Between the steel rim and the running surface of a vehicle's drive wheel there is room for 14 mm of elastic material. That is too thick to be injected soundly in one go, so it is built up in two layers. This is the inner one.

- Rim: 170 mm diameter, 80 mm wide, with five grooves 4 mm wide and 0.5 mm deep, starting 30, 16 and 2 mm to one side of the middle and 12 and 26 mm to the other.
- Tread: moulded over this layer up to 198 mm diameter. It needs at least 6 mm of depth, and at least 5 mm of bare rim at each side to bond to.
- Carries 14.7 kN rolling at about 1 m/s, and 576 Nm of torque.
- Must bond to both neighbours.
- 600 a year.

Half the thickness goes to each layer, so neither is thick enough to sink: this one is 7 mm, up to 184 mm diameter. It is injected straight on the blasted, primed and heated rim, which bonds it and fills the five grooves. Those ribs hold it sideways when the wheel is steered standing still.

The material is a thermoplastic polyurethane of 60 Shore D. It is harder than a running surface should be, because this layer only has to carry: the stiffer it is, the less the tyre is kneaded and heated. The tread is of the same family and fuses to it while it is still warm.

It is 68 mm wide, which leaves 6 mm of rim bare at each side. The outer edges are rounded by 1 mm, so that no sharp corner cuts into the softer layer.

The model, in build123d:

```python
"""Tread base. Moulded on the primed rim, to which it bonds; the grooves hold it sideways."""

from math import hypot
from build123d import *

RIM_R = 85
BOND_GROOVES, BOND_W, BOND_DEPTH = (-30, -16, -2, 12, 26), 4, 0.5
BASE_R, BASE_HALF, BASE_EDGE = 92, 34, 1


def chamfered(corners):
    """The points of an outline whose corners are (r, z) or (r, z, chamfer)."""
    points = []
    for before, (r, z, *size), after in zip([corners[-1], *corners], corners, [*corners[1:], corners[0]]):
        for near in (before, after) if size else ():
            share = size[0] / hypot(near[0] - r, near[1] - z)
            points.append((r + share * (near[0] - r), z + share * (near[1] - z)))
        if not size:
            points.append((r, z))
    return points


def section(corners):
    """Half the section of a turned piece."""
    with BuildSketch(Plane.XZ) as sketch:
        Polygon(*chamfered(corners), align=None)
    return sketch.sketch


def band(r0, r1, z0, z1):
    """The section of a plain ring, disc or groove."""
    return section([(r0, z0), (r1, z0), (r1, z1), (r0, z1)])


def rim_grooves(mode):
    for z in BOND_GROOVES:
        revolve(band(RIM_R - BOND_DEPTH, RIM_R, z, z + BOND_W), Axis.Z, mode=mode)


with BuildPart() as base:
    revolve(band(RIM_R, BASE_R, -BASE_HALF, BASE_HALF), Axis.Z)
    fillet(base.edges().filter_by(GeomType.CIRCLE).group_by(SortBy.RADIUS)[-1], BASE_EDGE)
    rim_grooves(Mode.ADD)

result = base.part
```
